The cover of an outdoor meter box is locked by one swinging latch, which also takes the utility's wire seal or a padlock with a shackle of up to 10 mm.

It turns on a fixed shoulder in front of the cover, 6 mm in diameter and 1.6 mm long. Take that axis and the cover's front face as datum. A steel tongue, 34 mm wide and 1.5 mm thick, comes forward through the cover, centred 31 mm to the left, with its top level with the axis. Its slot is 21 mm long and 2.6 mm wide, centred 30 mm to the left and 0.8 mm in front of the cover.

The latch must drop through this slot and stay there by its own weight. A finger lifts it out. The cover ends 7 mm below the axis; seal and padlock go below the tongue, where there is free space behind the latch.

It lives in the rain. Make 15,000 a year.

A hook that swings through a narrow slot has to follow its own path, so its centre line is an arc of 31 mm radius about the pivot. The band is 14 mm wide and the eye at its end 16 mm, and both pass the 21 mm slot.

I stamp it from 1.2 mm stainless steel 304, which needs no coating that seals and padlocks would rub off. This thickness leaves 0.4 mm of play along the shoulder, and the bore is 6.2 mm, so the latch falls freely.

The arm's straight lower edge is level with the pivot. It lands on the tongue beside the slot and stops the swing.

The padlock hole is 10.5 mm wide, with 2.75 mm of metal around it. Its upper edge lies 14.3 mm below the pivot, so 7.3 mm below the cover, and a shackle can pass behind. A 9 x 4 mm slot above it takes the wire seal. A tab 20 mm wide, folded forward at the top, is there for the finger.

The model, in FreeCAD:

```python
"""Latch, seen from the front: x to the right, y up, z forward.

The origin is on the pivot's axis at the back of the latch, 0.2 mm in front of the cover.
"""

import FreeCAD as App
import Part
from FreeCAD import Vector

SHEET = 1.5
LATCH_X = 31
LATCH_T = 1.2
LATCH_R, LATCH_ARM, HOOK_SWEEP, EYE_R, EYE_HOLE = 7, 4.5, 39, 8, 10.5
LATCH_RIVET = dict(head=(10, 1.8), shoulder=(6, 1.6), shank=(4, SHEET), tail=(6, 1.2))

O, X, Z = Vector(0, 0, 0), Vector(1, 0, 0), Vector(0, 0, 1)


def outline(points):
    """A polygon face."""
    points = [Vector(*p) for p in points]
    return Part.Face(Part.makePolygon(points + points[:1]))


def strip(y, top, thickness, start, end):
    """Sheet bent up at a right angle, its upright centred on y, with inside radius equal to thickness."""
    inner, outer = y - thickness / 2, y + thickness / 2
    section = outline([
        (start, 0, 0), (start, outer, 0), (start, outer, top),
        (start, inner, top), (start, inner, thickness), (start, 0, thickness),
    ])
    bent = section.extrude(X * (end - start))
    middle = (start + end) / 2
    for corner, radius in (
        (Vector(middle, inner, thickness), thickness),
        (Vector(middle, outer, 0), 2 * thickness),
    ):
        edges = [e for e in bent.Edges if e.CenterOfMass.distanceToPoint(corner) < 0.01]
        bent = bent.makeFillet(radius, edges)
    return bent


eye, seal = [App.Rotation(Z, angle).multVec(Vector(-LATCH_X, 0, 0)) for angle in (HOOK_SWEEP, 19)]

hook = outline([
    (-LATCH_X - LATCH_R, 0, 0), (-LATCH_X + LATCH_R, 0, 0),
    (-LATCH_X + LATCH_R, 0, LATCH_T), (-LATCH_X - LATCH_R, 0, LATCH_T),
]).revolve(O, Z, HOOK_SWEEP)
arm = outline([
    (-LATCH_X - LATCH_R, 0), (-13, 0), (-3, -6),
    (-1, 6.8), (-13, LATCH_ARM), (-LATCH_X - LATCH_R, LATCH_ARM),
]).extrude(Z * LATCH_T)

# the seams of the round ends are turned into the arm and the hook
pivot = Part.makeCylinder(LATCH_R, LATCH_T).rotated(O, Z, 180)
eye_end = Part.makeCylinder(EYE_R, LATCH_T).rotated(O, Z, HOOK_SWEEP + 90).translated(eye)
latch = arm.multiFuse([hook, pivot, eye_end]).removeSplitter()

latch = latch.cut(Part.makeCylinder(LATCH_RIVET["shoulder"][0] / 2 + 0.1, LATCH_T))
latch = latch.cut(Part.makeCylinder(EYE_HOLE / 2, LATCH_T, eye))  # padlock
slot = Part.makeBox(9, 4, LATCH_T, Vector(-4.5, -2, 0))
slot = slot.makeFillet(1, [e for e in slot.Edges if e.BoundBox.ZLength > LATCH_T / 2])
latch = latch.cut(slot.rotated(O, Z, 10).translated(seal))  # wire seal

finger = LATCH_ARM + 1.5 * LATCH_T + 0.6
latch = latch.fuse(strip(finger, 5.5, LATCH_T, -34, -14)).removeSplitter()

result = latch
Part.show(result)
```
